A four-rotor cargo drone's aluminium frame needs a skin below and along its sides. Datum: middle of its floor's underside; x forward, z up, in mm.
- Frame: 210 wide, 260 at its top (z 155), 1750 long.
- An upper cover laps outside the skin from z 182.
- Arms: 45 mm tubes along y at x ±830, z 182. The skin goes on from below, after them.
- Landing-gear beams cross at x ±630. Their clamps, 74 long in x, end 3 below the floor. Sleeves of 12 mm diameter fill that gap at x ±630 ±31, y ±94.
- Cargo posts: 20 mm diameter, at x ±315, y ±88.
- Brackets on each flank take M5 screws at z 170: x 0 and ±481 ±12.
- Studs pass: camera, 16 mm, x 770, y 0; aerials, 8 mm, flanks, x 445, z 162.
- The cargo bay's roof lies at z -58.
- Rain enters from above; -10 to +40 °C; downwash.
- 100 a year.

At 100 a year, a shell 1.9 m long suits one forming mould. ASA stands sun and rain, and 1.6 mm is enough for a skin that carries only two aerials. The sides lean outward by 5 in 100 toward the rim, so the shell leaves its mould.

Two grooves, 86 wide, let the landing-gear beams cross. Their roofs lie in the 3 mm gap between clamp and floor, so the clamps never squeeze the plastic. Round notches of 50 mm, open by 48.5 mm at the rim, let the hull rise past the 45 mm arm tubes.

ASA grows about 2.2 mm a metre more than aluminium over 30 K. The hull is therefore held closely only at x 0, by 5.5 mm holes, and the other holes have play. At -10 °C the hull moves 1.8 mm at the arms. Notches of 48 mm would leave 1.5 mm each way, 0.3 mm short, and the hull would bear on the arms; those of 50 mm leave 2.5 mm and stay clear. Four 6 mm holes in the keel drain the rain.

The part in CadQuery (millimetres):

```python
"""Hull. Its z is measured from the ground: the brief's datum lies at z 534."""

import cadquery as cq

BOTH = (1, -1)
CORNERS = [(1, 1), (1, -1), (-1, 1), (-1, -1)]
ROTOR_X = 830
ARM_Z = 716
KEEL_Z, CHIN_Z, RIM_Z = 490, 622, 722
NOSE = {
    KEEL_Z: [(560, 157, 25), (712, 174, 18), (780, 150, 25), (835, 95, 12), (856, 0, 76)],
    CHIN_Z: [(565, 164, 25), (727, 209, 18), (835, 188, 40), (915, 136, 12), (958, 0, 120)],
    RIM_Z: [(565, 169, 25), (727, 214, 18), (837, 193, 40), (920, 141, 12), (964, 0, 120)],  # the canopy laps over it
}
TAIL = {
    **NOSE,
    KEEL_Z: [(560, 157, 25), (700, 172, 18), (752, 146, 25), (790, 95, 12), (808, 0, 76)],
    CHIN_Z: [(565, 164, 25), (714, 199, 18), (802, 176, 32), (868, 124, 12), (902, 0, 100)],
}
HULL_T = 1.6
NOTCH_D, GROOVE_W, DRAIN_X = 50, 86, (540, 720)  # the notches clear the 45 mm arms by 2.5, since the hull shrinks 1.8 there in the cold
AERIAL_X, AERIAL_Z, CAMERA_X, CAMERA_THREAD = 445, 696, 770, 16
BRACKET_Y = 88
REST_X = 481
REST_SCREW = 12
FLANK_SCREW_Z = 704
LEG_X = 630
ARCH_Z = 510
LEG_T = 30
LEG_BOLT = (31, 94)
LEG_CLAMP_T = 6
LEG_SLEEVE_D = 12
CRADLE_X = 315
HANGER_Y = BRACKET_Y
HANGER_D = 20
LEG_SEAT_Z = ARCH_Z + LEG_T / 2 + LEG_CLAMP_T


def four(x, y):
    return [(sx * x, sy * y) for sx, sy in CORNERS]


def plan(z):
    half = lambda rows: rows + [(x, -y, s) for x, y, s in rows[::-1] if y]
    return [(x, y, z, s) for x, y, s in half(NOSE[z])] + [(-x, -y, z, s) for x, y, s in half(TAIL[z])]


def outline(rows, wall, ends, flanks, rise):
    """An outline of the fuselage, or that of its inside, which lies in and up by shares of the wall."""
    corners, arcs = [cq.Vector(x, y, z + rise * wall) for x, y, z, _ in rows], []
    for k, corner in enumerate(corners):
        a = (corner - corners[k - 1]).normalized()
        b = (corners[(k + 1) % len(rows)] - corner).normalized()
        mitre = (a + b) * (wall / (1 + a.dot(b)))
        corner = corner + cq.Vector(ends * mitre.y, -flanks * mitre.x, 0)
        arcs.append(cq.Edge.makeTangentArc(corner - a * rows[k][-1], a, corner + b * rows[k][-1]))
    edges = []
    for k, arc in enumerate(arcs):
        edges += [arc, cq.Edge.makeLine(arc.endPoint(), arcs[(k + 1) % len(arcs)].startPoint())]
    return cq.Wire.assembleEdges(edges)


def hull_body(wall=0):
    """The hull as a solid, with a groove for each leg arch, or the room inside it."""
    rows = [(plan(KEEL_Z), 0.45, 0.9, 1), (plan(CHIN_Z), 1.03, 1, 0.3), (plan(RIM_Z), 1.1, 1.02, 0)]
    roof, mouth, keel = LEG_SEAT_Z + 0.5 + wall, GROOVE_W / 2 + wall, KEEL_Z + wall
    groove = (
        cq.Workplane("XZ", origin=(0, 300, 0))
        .polyline([(-mouth - 3, keel - 10), (mouth + 3, keel - 10), (mouth, roof), (-mouth, roof)])
        .close()
        .extrude(600)
        .edges("|Y and >Z")
        .fillet(6 + wall)
    )
    return (
        cq.Workplane(obj=cq.Solid.makeLoft([outline(row, wall, *shares) for row, *shares in rows], True))
        .cut(groove.translate((LEG_X, 0, 0)))
        .cut(groove.translate((-LEG_X, 0, 0)))
        .edges("|Y and <Z")
        .fillet(18 - wall)
        .edges()
        .filter(lambda e: rim_of_keel(e, roof))
        .fillet(12 - wall)
    )


def rim_of_keel(edge, roof):
    """True for the edges between the hull's underside and its sides."""
    a, b = edge.startPoint(), edge.endPoint()
    return max(a.z, b.z) < roof + 0.01 and not (abs(a.x - b.x) < 0.01 and abs(a.y - b.y) > 200)


def flank(x, z, side):
    """A workplane on the outside of the waist, with Z pointing out of it."""
    low, high = NOSE[CHIN_Z][0][1], NOSE[RIM_Z][0][1]
    slope = (high - low) / (RIM_Z - CHIN_Z)
    return cq.Workplane(cq.Plane((x, side * (low + slope * (z - CHIN_Z)), z), (side, 0, 0), (0, side, -slope)))


piece = hull_body().cut(hull_body(HULL_T))

# notches for the arms
notches = (
    cq.Workplane("XZ")
    .workplane(offset=208 - 45)
    .pushPoints([(ROTOR_X, ARM_Z), (-ROTOR_X, ARM_Z)])
    .circle(NOTCH_D / 2)
    .extrude(45 + 2)
)
piece = piece.cut(notches).cut(notches.mirror("XZ"))

# camera, drains and hangers, through the keel
keel_holes = (
    cq.Workplane("XY", origin=(0, 0, KEEL_Z - 2))
    .pushPoints([(CAMERA_X, 0)])
    .circle((CAMERA_THREAD + 3.5) / 2)
    .pushPoints([(s * x, 0) for x in DRAIN_X for s in BOTH])
    .circle(6 / 2)
    .pushPoints(four(CRADLE_X, HANGER_Y))
    .circle((HANGER_D + 3) / 2)
    .extrude(5 + 2)
)
piece = piece.cut(keel_holes)

# leg bolts, through the roofs of the grooves
leg_holes = (
    cq.Workplane("XY", origin=(0, 0, LEG_SEAT_Z - 2))
    .pushPoints([(s * LEG_X + x, y) for s in BOTH for x, y in four(*LEG_BOLT)])
    .circle((LEG_SLEEVE_D + 3) / 2)
    .extrude(5 + 2)
)
piece = piece.cut(leg_holes)

# aerials and screws, through the flanks
for side in BOTH:
    aerial_hole = flank(AERIAL_X, AERIAL_Z, side).workplane(offset=-5).circle(8.5 / 2).extrude(5 + 2)
    screw_holes = (
        flank(0, FLANK_SCREW_Z, side)
        .workplane(offset=-5)
        .circle(5.5 / 2)
        .pushPoints([(s * REST_X + dx, 0) for s in BOTH for dx in (REST_SCREW, -REST_SCREW)])
        .circle(7.5 / 2)
        .extrude(5 + 2)
    )
    piece = piece.cut(aerial_hole).cut(screw_holes)

result = piece
```
